The air valves of a manipulator need a housing on the back of its slewing head, indoors, with a removable door in front. Datum: the middle of the housing's back, x right, y up, z forward. The head offers M6 threads at x = ±102, y = -140 and 150. The same screws hold a valve plate, 220 mm wide, from y = -168 to 162; valves and tubes reach 124 mm forward of that plate's back. The left wall carries a 0.8 kg filter on two M4 screws at (y, z) = (-6, 56) and (-58, 114), and a small valve on two at y = 78 and 122, z = 40. Tubes pass a 44 mm grommet in the back at (0, -106), and 14 mm grommets in the left wall at (-141, 64) and (45, 40). The door's folds go over the top and bottom walls, and each takes two M4 screws at x = ±80, z = 117. Forty a year.

At forty a year a folded tray suits better than anything that needs tooling. I cut it from 2 mm DC01 and fold up four walls, 230 x 356 x 128 mm outside. Inside, 226 x 352 mm takes the valve plate, and 126 mm of depth clears the highest tubes by 2 mm.

The valve plate shares its four screws with the head, so the sheet is only clamped between them and doesn't carry the valves. The left wall does carry the filter. Two millimetres hold fewer than three turns of an M4 thread, so its screw places are 5.4 mm holes for clinch nuts. The top and bottom walls have the same holes for the door.

Those two walls end 2 mm lower than the sides, which lets the door's folds pass over them. The walls overlap at the corners, so the box needs no welding; only a 4 mm notch stays open at each corner of the back, where two bends meet. Edges are broken by 0.4 mm, and at the corner seams by 0.2 mm, for hands and paint.

CAD program (CadQuery, mm):

```python
"""Cabinet."""

import cadquery as cq

EDGE_BREAK = 0.4  # on cut edges that a hand meets
CABINET_W = 230
CABINET_H = 356
CABINET_DEPTH = 128
SHEET_T = 2
CABINET_SCREWS = [(x, y) for x in (-102, 102) for y in (-140, 150)]
DOOR_SCREWS, DOOR_SCREW_Z, GROMMET_D, CLINCH_D = (-80, 80), CABINET_DEPTH - 11, 14, 5.4
CABINET_OUTLET, OUTLET_D, CABINET_INLETS = (0, -106), 44, ((-141, 64), (45, 40))
FILTER_AT = (-32, 100)
FILTER_SCREWS = ((-44, 26), (14, -26))
PILOT_AT = (100, 40)
PILOT_VALVE_W = 56
CLEAR = {3: 3.4, 4: 4.5, 5: 5.5, 6: 6.6, 8: 9, 10: 11, 12: 13.5, 16: 17.5}


def channel(plane, origin, width, height, length, t):
    """A sheet with a wall folded up at either side; the inside radius is t."""
    outer, flat = width / 2, width / 2 - 2 * t
    return (
        cq.Workplane(plane, origin=origin)
        .moveTo(-outer, height)
        .lineTo(-outer, 2 * t)
        .tangentArcPoint((-flat, 0), relative=False)
        .lineTo(flat, 0)
        .tangentArcPoint((outer, 2 * t), relative=False)
        .lineTo(outer, height)
        .lineTo(outer - t, height)
        .lineTo(outer - t, 2 * t)
        .tangentArcPoint((flat, t), relative=False)
        .lineTo(-flat, t)
        .tangentArcPoint((-outer + t, 2 * t), relative=False)
        .close()
        .extrude(length)
    )


def tray(length, width, height, t):
    """A folded tray, centred on the origin, with closed corners; two walls end under the bends of its lid."""
    x, y = length / 2 - 2 * t, width / 2 - 2 * t
    above_bends = cq.Workplane("XY", origin=(0, 0, 2 * t))
    end_walls = (
        above_bends.pushPoints([(0, s * (width - t) / 2) for s in (-1, 1)])
        .rect(length, t)
        .extrude(height - 3 * t)
    )
    side_walls = (
        above_bends.pushPoints([(s * (length - t) / 2, 0) for s in (-1, 1)])
        .rect(t, 2 * (y + t - 0.2))
        .extrude(height - 2 * t)
    )
    return (
        channel("XZ", (0, y, 0), length, height, 2 * y, t)
        .union(channel("YZ", (-x, 0, 0), width, height - t, 2 * x, t))
        .union(end_walls)
        .union(side_walls)
    )


def hand_edge(edge):
    """The rims of the walls and the four outer corners."""
    c = edge.Center()
    rim = c.z > CABINET_DEPTH - 2 * SHEET_T
    corner = abs(c.x) > CABINET_W / 2 - 0.1 and abs(c.y) > CABINET_H / 2 - 0.1
    return edge.Length() > 20 and (rim or corner)


def seam_edge(edge):
    c = edge.Center()
    return (
        abs(c.x) > CABINET_W / 2 - 0.1
        and edge.Length() > CABINET_DEPTH / 2
        and abs(c.y) < CABINET_H / 2 - SHEET_T + 0.1
    )


SIDE_NUTS = [
    *[(FILTER_AT[0] + y, FILTER_AT[1] + z) for z, y in FILTER_SCREWS],
    *[(PILOT_AT[0] + s * (PILOT_VALVE_W / 2 - 6), PILOT_AT[1]) for s in (-1, 1)],
]

back = cq.Workplane("XY")
left_wall = cq.Workplane("YZ", origin=(-CABINET_W / 2, 0, 0))
end_wall = cq.Workplane("XZ", origin=(0, CABINET_H / 2, 0))

part = (
    tray(CABINET_W, CABINET_H, CABINET_DEPTH, SHEET_T)
    .cut(back.pushPoints(CABINET_SCREWS).circle(CLEAR[6] / 2).extrude(SHEET_T))
    .cut(back.pushPoints([CABINET_OUTLET]).circle(OUTLET_D / 2).extrude(SHEET_T))
    .cut(left_wall.pushPoints(SIDE_NUTS).circle(CLINCH_D / 2).extrude(SHEET_T))
    .cut(left_wall.pushPoints(CABINET_INLETS).circle(GROMMET_D / 2).extrude(SHEET_T))
    .cut(
        end_wall.pushPoints([(x, DOOR_SCREW_Z) for x in DOOR_SCREWS])
        .circle(CLINCH_D / 2)
        .extrude(CABINET_H)
    )
)

part = part.edges().filter(hand_edge).chamfer(EDGE_BREAK)
part = part.edges("|Z").filter(seam_edge).chamfer(EDGE_BREAK / 2)  # the corner seams

result = part
```
